One sheet of the iron core in a small three-phase outrunner motor. Eleven make a core, so 88,000 are needed a year.
- Inside: the core is bonded on a tube 6.4 mm across, with a flat 3 mm from its axis that fixes the angle.
- Outside: fourteen magnets, 4.5 mm high, turn on an inner diameter of 15.4 mm. The core should be no higher than they are.
- The core is coated with 0.15 mm of epoxy, except in its bore and on its rim, then wound with 0.25 mm wire.
- Speed reaches 36,000 rpm, so the field changes at 36,000 / 60 x 7 = 4,200 Hz.
- The sheets must stay together and in line while the core is coated and wound.

At 4,200 Hz a thick sheet would heat itself with eddy currents, so I use 0.35 mm electrical steel. Eleven sheets make 3.85 mm, inside the magnets' 4.5 mm. With 88,000 a year a progressive die is the obvious process.

The rim is 15 mm across, which leaves a 0.2 mm air gap. Twelve teeth suit three phases and fourteen poles. Each is 1.4 mm wide and ends in a shoe 0.5 to 0.7 mm deep. The slots open 0.9 mm at the rim; after coating, 0.6 mm is left for the 0.25 mm wire.

The bore is 6.44 mm, with its flat at 3.02 mm, so the adhesive has about 0.02 mm all round.

Three half-sheared pegs, 0.6 mm across and 0.15 mm high, press into pits 0.01 mm smaller in the next sheet. They hold the core together and in line, but if every sheet had pegs, the first sheet of each core would also lock into the last sheet of the core before. So the bottom sheet of each core, one in eleven, has three holes 0.59 mm across, right through, in place of its pegs and pits. They take the pegs of the sheet above, and a punch that comes in on every eleventh stroke pierces them; so the die delivers separate, whole cores. The core's foot is flat, so no peg comes through its 0.15 mm of epoxy. The pegs stand at the roots of teeth, where the metal is widest.

CAD program (CadQuery, mm):

```python
"""Stator lamination."""

import math
import cadquery as cq

TUBE_D = 6.4
TUBE_FLAT = 3
TEETH = 12
STATOR_D = 15
YOKE_D = 8.4
TOOTH_W = 1.4
SHOE_T = 0.6
SLOT_MOUTH = 0.9
LAMINATION_T = 0.35
PEGS, PEG_D, PEG_H, PEG_R, PEG_ANGLE = 3, 0.6, 0.15, 3.85, 60  # half-sheared pegs interlock the sheets
GLUE_GAP = 0.04
PRESS = 0.01


def slot_corners():
    """The winding slot between two teeth, on the +x axis, with its mouth carried on past the rim."""
    half = math.radians(180 / TEETH)
    c, s = math.cos(half), math.sin(half)
    flank = [(r * c + TOOTH_W / 2 * s, r * s - TOOTH_W / 2 * c) for r in (YOKE_D / 2, STATOR_D / 2 - SHOE_T - 0.15)]
    side = flank + [(STATOR_D / 2 - SHOE_T + 0.1, SLOT_MOUTH / 2), (STATOR_D / 2 + 0.3, SLOT_MOUTH / 2)]
    return [(x, -y) for x, y in side] + side[::-1]


def winding_slots():
    slot = (
        cq.Workplane("XY")
        .polyline(slot_corners())
        .close()
        .extrude(LAMINATION_T)
        .edges("|Z")
        .filter(lambda e: e.Center().x < STATOR_D / 2 - SHOE_T)
        .fillet(0.25)
        .val()
    )
    return cq.Workplane("XY").polarArray(0, 180 / TEETH, 360, TEETH).eachpoint(lambda loc: slot.moved(loc))


def stator_bore():
    flat = cq.Workplane("XY", origin=(TUBE_FLAT + GLUE_GAP / 2, 0, 0)).box(
        TUBE_D, TUBE_D, LAMINATION_T, centered=(False, True, False)
    )
    return cq.Workplane("XY").circle((TUBE_D + GLUE_GAP) / 2).extrude(LAMINATION_T).cut(flat)


def make_lamination(bottom=False):
    """The bottom sheet of each core has through holes instead of pegs and pits, so that it doesn't lock into the core before."""
    sheet = (
        cq.Workplane("XY")
        .circle(STATOR_D / 2)
        .extrude(LAMINATION_T)
        .cut(stator_bore())
        .cut(winding_slots())
    )
    places = (PEG_R, PEG_ANGLE, 360, PEGS)
    if bottom:
        return sheet.polarArray(*places).circle((PEG_D - PRESS) / 2).cutThruAll()

    # each peg is pressed into the pit or hole of the sheet below
    pegs = cq.Workplane("XY").polarArray(*places).circle(PEG_D / 2).extrude(-PEG_H)
    pits = (
        cq.Workplane("XY", origin=(0, 0, LAMINATION_T))
        .polarArray(*places)
        .circle((PEG_D - PRESS) / 2)
        .extrude(-PEG_H)
    )
    return sheet.union(pegs).cut(pits)


bottom_sheet = make_lamination(bottom=True)  # one in eleven
result = make_lamination()  # the other ten
```
